The painted plastic side covers on a delivery robot's base must come off for service without any fixing showing outside, and this part ties a cover's lower rear area to the chassis. Distances are from the robot's middle plane: the 3 mm bottom plate ends at 187 mm and has a 4.5 mm hole for an M4 screw at 174.5, put in from underneath. The ABS cover's inner face stands at 212.5 at the height of the plate's top and leans inward by 2° as it rises. Someone may press or pull on the cover with 50 N in any direction. With one on each side of the robot, that makes 600 a year.

No screw may pass through the cover, so the bracket has a tab to be glued to its inner face and a foot on the bottom plate. It is an angle of 2 mm steel, 24 mm wide, laser-cut and bent once.

The bend is 88°, not 90, so that the tab lies flat on the leaning cover and the glue line stays even. The tab is 25 mm high, which gives about 500 mm² of glue, or 0.1 MPa at 50 N.

The foot is 46 mm long and bridges 25.5 mm from the cover to the plate's edge. Pressed down with 50 N, it sees 1.3 N m there and 80 MPa. Pulled up, it bends at its screw: 50 × 38 = 1.9 N m, or 153 MPa beside the nut's hole. DC01 may begin to yield at 140, so that case is to be tested; 1.5 mm sheet would see 272. A clinch nut 38 mm from the heel takes the screw from below, so the cover comes off with nobody holding a nut. The piece is symmetrical and fits both sides.

CAD program (CadQuery, mm):

```python
"""Lower flank bracket."""

import math
import cadquery as cq


def sin(degrees):
    return math.sin(math.radians(degrees))


def cos(degrees):
    return math.cos(math.radians(degrees))


def tan(degrees):
    return math.tan(math.radians(degrees))


CLINCH_HOLE = {3: 4.2, 4: 5.4, 5: 6.4}
SIDE_LEAN = 2
BRACKET_T, BRACKET_W = 2, 24
FLANK_BRACKET = (46, 25)
FLANK_BRACKET_HOLE = 38


def make_angle(foot, tab, width, angle, foot_holes, foot_d):
    """Foot along x and tab rising at the angle, both measured from the heel, where their outer faces meet."""
    t = BRACKET_T
    inner_corner = (t / tan(angle / 2), t)
    tab_end = (tab * cos(angle), tab * sin(angle))
    return (
        cq.Workplane("XZ")
        .polyline([
            (0, 0),
            (foot, 0),
            (foot, t),
            inner_corner,
            (tab_end[0] + t * sin(angle), tab_end[1] - t * cos(angle)),
            tab_end,
        ])
        .close()
        .extrude(width / 2, both=True)
        # the inside radius is one thickness
        .edges(cq.selectors.NearestToPointSelector((inner_corner[0], 0, inner_corner[1])))
        .fillet(t)
        .edges(cq.selectors.NearestToPointSelector((0, 0, 0)))
        .fillet(2 * t)
        .copyWorkplane(cq.Workplane("XY", origin=(0, 0, t)))
        .pushPoints(foot_holes)
        .hole(foot_d, t)
    )


result = make_angle(*FLANK_BRACKET, BRACKET_W, 90 - SIDE_LEAN, [(FLANK_BRACKET_HOLE, 0)], CLINCH_HOLE[4])
```
